The cutting deck of a robotic lawn mower hangs on one part that holds the blade motor and slides up and down. Datum: the blade axis, x forward, z from the ground at the highest cut; sizes in mm.

- Motor: 63 diameter, face down at z 104.9.
- A flange is screwed to it from below: 51.6 spigot, 56.8 x 5 key, shoulder at z 101.4.
- A rubber lip under the part has a bead 62.4 to 66.4 in diameter, 1 high.
- Guide rods: 8, at (0, ±67); two ball bushes 15 x 24 on each.
- Lifting yoke: top at z 208, x -56 to -44, 20 wide. The part only rests on it.
- Travel: 50 down; 10 up, ended by roofs over the rods at z 258. Rod seats end at z 138.
- Bellows round it: 78 inside, below z 131.
- Loads: 18 N deck weight, 0.8 N m, and 167 N from a stump at z 60.
- 30,000 a year.

Stiffness between motor and rods matters most, so I mould cup and guides in one piece of PA6 with 30 % glass. The bush seats are then drilled and reamed in line.

The cup is 76 mm across at the top and tapers downward, so it stays inside the bellows. Walls are 3 mm. The floor is 3.5 mm, exactly the space between the motor's face and the flange's shoulder, and is held there. It has slots for the key and a groove for the rubber bead.

The sleeves use all the height there is. Their tops, at z 248, meet the roofs after 10 mm of float; their feet, at z 189, stay 1 mm above the rod seats at the lowest cut. That puts the bush centres 35 mm apart. The stump still loads each lower bush with 167 x 176/35/2 = 420 N. This is above the 274 N rolling rating, and 7 % above the 392 N static rating, which is the one that counts for a shock. That rating is for a load straight onto one of the four rows of balls. So the bushes must be pressed in with the x direction midway between two rows, which together bear 1.41 x 392 = 553 N. A slanting blow can still load one row alone and dent the rods, so the shock has to be tested.

Two ribs brace each sleeve, and a 4 mm tongue rests on the yoke.

The model, in CadQuery:

```python
"""Motor cup. Carries the blade motor, and rests on the yoke by its weight."""

import math
import cadquery as cq

DRAFT = 1
CORE_DRAFT = 0.6
WALL = 3
DECK_X = 208
CUP_FOOT = 101.4
CUP_TOP = 212
CUP_D = 76
MOTOR_HUB_R = 25.8
GUIDE_RODS = [(DECK_X, 67), (DECK_X, -67)]
SLEEVE_Z = (189, 248)
BALL_BUSH_D = 15
CUP_PAD = (152, 164)
YOKE_Z = 208


def slope(degrees):
    return math.tan(math.radians(degrees))


def turned(points):
    """The section (r, z) revolved about an upright axis."""
    return cq.Workplane("XZ").polyline(points).close().revolve(360, (0, 0), (0, 1))


def spindle(low, parting, high, d):
    """An upright boss, drafted up and down from the parting."""
    ends = [(d / 2 - abs(z - parting) * slope(CORE_DRAFT), z) for z in (low, parting, high)]
    return turned([(0, low), *ends, (0, high)])


def rib(a, b, root, tip, t=2.0, draft=0.6):
    """An upright rib from a to b, t thick at its tip."""
    dx, dy = b[0] - a[0], b[1] - a[1]
    growth = 2 * (root - tip) * slope(draft)
    return (
        cq.Workplane("XY", origin=((a[0] + b[0]) / 2, (a[1] + b[1]) / 2, root))
        .transformed(rotate=(0, 0, math.degrees(math.atan2(dy, dx))))
        .rect(math.hypot(dx, dy) + growth, t + growth)
        .extrude(tip - root, taper=draft)
    )


MOTOR_FACE = CUP_FOOT + 3.5
CUP_RODS = [(x - DECK_X, y) for x, y in GUIDE_RODS]
CUP_KEYS = (56.8, 5, 0.8)
LIP_BEAD = (31, 33.4, 1.3)

r, pad = CUP_D / 2, CUP_PAD[0] - DECK_X

cup = turned([
    (0, CUP_FOOT),
    (r - (CUP_TOP - CUP_FOOT) * slope(CORE_DRAFT), CUP_FOOT),
    (r, CUP_TOP),
    (0, CUP_TOP),
])

# Guide rod sleeves and the ribs that carry them
boss = spindle(SLEEVE_Z[0], CUP_TOP, SLEEVE_Z[1], BALL_BUSH_D + 6)
for x, y in CUP_RODS:
    cup = cup.union(boss.translate((x, y, 0)))

ribs = rib((16, r - 5), (6.5, CUP_RODS[0][1] - 5.5), CUP_TOP, SLEEVE_Z[0] + 1, 2.6)
ribs = ribs.union(ribs.mirror("YZ"))
ribs = ribs.union(ribs.mirror("XZ"))
cup = cup.union(ribs)

# Pad that rests on the yoke
pad_outline = (
    cq.Sketch()
    .polygon([(pad, -9), (5 - r, -15), (5 - r, 15), (pad, 9), (pad, -9)])
    .vertices("<X")
    .fillet(4)
)
cup = cup.union(
    cq.Workplane("XY", origin=(0, 0, CUP_TOP))
    .placeSketch(pad_outline)
    .extrude(YOKE_Z - CUP_TOP, taper=DRAFT)
)

# Motor space and hub opening
hub_r, room_r = MOTOR_HUB_R + 0.2, r - WALL
cup = cup.cut(turned([
    (0, CUP_FOOT),
    (hub_r, CUP_FOOT),
    (hub_r - (MOTOR_FACE - CUP_FOOT) * slope(DRAFT), MOTOR_FACE),
    (room_r - (CUP_TOP - MOTOR_FACE) * slope(CORE_DRAFT), MOTOR_FACE),
    (room_r, CUP_TOP),
    (0, CUP_TOP),
]))

# Keyways, with 0.2 clearance all round
key_l, key_w, key_r = CUP_KEYS
key_outline = cq.Sketch().rect(key_l + 0.4, key_w + 0.4).vertices().fillet(key_r + 0.2)
cup = cup.cut(
    cq.Workplane("XY", origin=(0, 0, CUP_FOOT))
    .placeSketch(key_outline)
    .extrude(MOTOR_FACE - CUP_FOOT, taper=DRAFT)
)

# Groove for the lip bead
inner, outer, high = LIP_BEAD
cup = cup.cut(turned([
    (inner - 0.3, CUP_FOOT),
    (inner, CUP_FOOT + high),
    (outer, CUP_FOOT + high),
    (outer + 0.3, CUP_FOOT),
]))

# Ball bush bores
result = cup.cut(
    cq.Workplane("XY", origin=(0, 0, SLEEVE_Z[0]))
    .pushPoints(CUP_RODS)
    .circle(BALL_BUSH_D / 2)
    .extrude(SLEEVE_Z[1] - SLEEVE_Z[0])
)
```
